The load arm of a pit trolley turns on this pin, 45 degrees each way, by hand. Measure down from the underside of the upper support plate, which is 12 mm thick with a 20 mm hole. The lower plate lies from 105 to 117 mm and has a 35 mm bore. Two greased bronze bushes, 35 mm bore and 20 mm long, run on the pin, centred at 11 and 94 mm. The arm loads them with a 505 N m tilting moment; its weight rests on a thrust washer. A 26 mm cap with an M10 × 20 screw sits on the upper plate. Under the lower plate a standard 6 mm axle holder is screwed, its straight edge 11 mm from the axis. The pin must not turn, and must not fall out if the top screw is lost. 20 a year.

The bushes set the diameter. 505 N m over 83 mm is 6.1 kN, or 9 MPa on each bush. The journal itself sees only about 18 MPa, so its 35 mm serves wear and play more than strength. The neck, with 4.3 kN acting 6 mm along it, sees about 36 MPa. The pin is turned from 42CrMo4, 34.92 mm on the journal, which is 124 mm long.

At the top a 20 mm neck enters the upper plate and ends 0.5 mm below its surface, so the cap's screw, in an M10 thread 20 mm deep, pulls the shoulder up tight against the plate.

At the foot a step is milled, with its flat 11 mm from the axis, where the axle holder's edge lies against it and stops the pin turning. The step begins 1 mm above the holder. Without the top screw, the pin drops that 1 mm and rests there.

The part in build123d (millimetres):

```python
"""Swivel pin. Its shoulder, on z = 0, is drawn up against the top plate. The keeper lies in the step at its foot: the pin can neither turn nor, without its screw, drop out."""

from build123d import *

PIN_PLAY = 0.08  # taken off a made pin, whose journal is then held to h7
LEAD = 0.5  # lead-in chamfer
END_PLAY = 0.5  # on each side of a piece that runs between two faces
PITCH = {6: 1, 8: 1.25, 10: 1.5, 12: 1.75, 16: 2}
PLATE_T = 12
CARRIER_UP = 32
SWIVEL_D, SWIVEL_NECK, SWIVEL_TAP = 35, 20, 20
KEEPER_T = 6
KEEPER_FLAT, KEEPER_PLAY = 11, 1  # the pin's flat, from its axis; its step lies so far above the holder
SWIVEL_BUSH = (SWIVEL_D, 39, 20, 50, 2)  # wrapped bronze
THRUST_T = 1
HUB_L = 99
HUB_TOP = CARRIER_UP - 2 * END_PLAY - SWIVEL_BUSH[4]
HUB_FOOT = HUB_TOP - HUB_L
CLEVIS_TOP = HUB_FOOT - SWIVEL_BUSH[4] - THRUST_T
ON_BED = (Align.CENTER, Align.CENTER, Align.MIN)
HANGING = (Align.CENTER, Align.CENTER, Align.MAX)


def half_section(*points):
    """Half the section of a round piece, as (radius, z), to revolve about Z."""
    with BuildSketch(Plane.XZ) as section:
        Polygon(*points, align=None)
    return section.sketch


def rim(part, radius, *heights):
    """The round edges of that radius at those heights."""
    return [e for e in part.edges().filter_by(GeomType.CIRCLE) if abs(e.radius - radius) < 1e-4 and any(abs(e.arc_center.Z - z) < 1e-4 for z in heights)]


SWIVEL_SPAN = CARRIER_UP - CLEVIS_TOP + PLATE_T  # between the undersides of top plate and clevis plate
SWIVEL_PIN_L = SWIVEL_SPAN + KEEPER_T + 2 * LEAD

top, core = PLATE_T - END_PLAY, 10 - PITCH[10]
floor = top - SWIVEL_TAP - 3 * PITCH[10]
with BuildPart() as pin:
    Cylinder((SWIVEL_D - PIN_PLAY) / 2, SWIVEL_PIN_L, align=HANGING)
    Cylinder((SWIVEL_NECK - PIN_PLAY) / 2, top, align=ON_BED)
    chamfer(rim(pin, (SWIVEL_D - PIN_PLAY) / 2, 0, -SWIVEL_PIN_L) + rim(pin, (SWIVEL_NECK - PIN_PLAY) / 2, top), 2 * LEAD)
    revolve(half_section((0, floor - 0.3 * core), (core / 2, floor), (core / 2, top - SWIVEL_TAP), (5, top - SWIVEL_TAP), (5, top), (0, top)), Axis.Z, mode=Mode.SUBTRACT)  # M10
    with Locations((0, -KEEPER_FLAT, KEEPER_PLAY - SWIVEL_SPAN)):
        Box(SWIVEL_D, SWIVEL_D, PLATE_T, align=(Align.CENTER, Align.MAX, Align.MAX), mode=Mode.SUBTRACT)

result = pin.part
```
